This hub carries up to 4.2 N m from a brake's friction disc into a servo motor's shaft, while the disc slides on it by tenths of a millimetre and must hardly rock. The disc is 5 mm thick and reaches from 1 mm ahead of the shaft's shoulder to 4 mm behind it; round its 19.05 mm square hole, corners R2, each face is set back 0.5 mm, which leaves 4 mm; the shaft behind that shoulder is 12 mm for a length of 14.3, which must also take whatever keeps the hub on, and holds a 4 mm wide key from 0.8 to 10.8 mm that stands 1.5 mm out. A fixed ring with a 28 mm hole surrounds it, the hub is pushed on blind from the rear with the disc already in place, and 20,000 are wanted a year.

A square block with a keyed bore is a natural sintered part: the keyway comes from the press tool and needs no broaching.

Sintering alone is too loose for the rock allowed, so bore and driving flats are cut in one set-up. Only the front 6 mm is milled, to 19 mm across flats, since the disc reaches no further than 4. The rear half stays 0.4 mm larger, and its corners, 25.8 mm across, still clear the 28 mm ring.

The hub is 12 mm long. That covers the whole key and leaves 2.3 mm of the seat for a circlip. The key's straight 6 mm carries 4.2 / 0.006 = 700 N on 1.5 mm of height, or 78 MPa.

For blind fitting, the front edges of bore and square have 0.4 mm chamfers. The bore meets the key before the square meets the disc, so the two are found one after the other.

The part in build123d (millimetres):

```python
"""Brake hub. It stands on its rear face; the front face, at z = 12, meets the shaft's shoulder."""

from build123d import *

HUB_SEAT_D = 12
KEY_W = 4
KEY_HUB = 1.8
HUB_AF = 19
HUB_R = 2
HUB_L = 12
HUB_LEAD = 0.4
HUB_MILLED, HUB_STOCK = 6, 0.2  # the half that drives the disc is milled to size


def rounded_outline(points, plane=Plane.XY):
    """A closed outline; a third number rounds that corner."""
    with BuildSketch(plane) as sketch:
        Polygon(*[p[:2] for p in points], align=None)
        for u, v, radius in (p for p in points if len(p) == 3):
            fillet(sketch.vertices().sort_by_distance((u, v, 0))[0], radius)
    return sketch.sketch


def half_section(points):
    """Radii and heights, to revolve about z."""
    return rounded_outline(points, Plane.XZ)


def bore_stock(contour):
    return half_section([(0, contour[0][1]), *contour, (0, contour[-1][1])])


def hub_square(play=0.0):
    with BuildSketch() as square:
        RectangleRounded(HUB_AF + play, HUB_AF + play, HUB_R, rotation=45)
    return square.sketch


def hub_bore(d):
    with BuildSketch() as bore:
        Circle(d / 2)
        with Locations((0, HUB_SEAT_D / 2 + KEY_HUB)):
            RectangleRounded(KEY_W + 0.02, KEY_W, 0.2, align=(Align.CENTER, Align.MAX))
    return bore.sketch


with BuildPart() as hub:
    extrude(hub_square(), amount=HUB_L)
    chamfer(hub.edges().group_by(Axis.Z)[-1], HUB_LEAD)
    extrude(hub_square(2 * HUB_STOCK), amount=HUB_L - HUB_MILLED)
    extrude(hub_bore(HUB_SEAT_D), amount=HUB_L, mode=Mode.SUBTRACT)
    revolve(bore_stock([(HUB_SEAT_D / 2, HUB_L - HUB_LEAD), (HUB_SEAT_D / 2 + HUB_LEAD, HUB_L)]), Axis.Z, mode=Mode.SUBTRACT)

result = hub.part
```
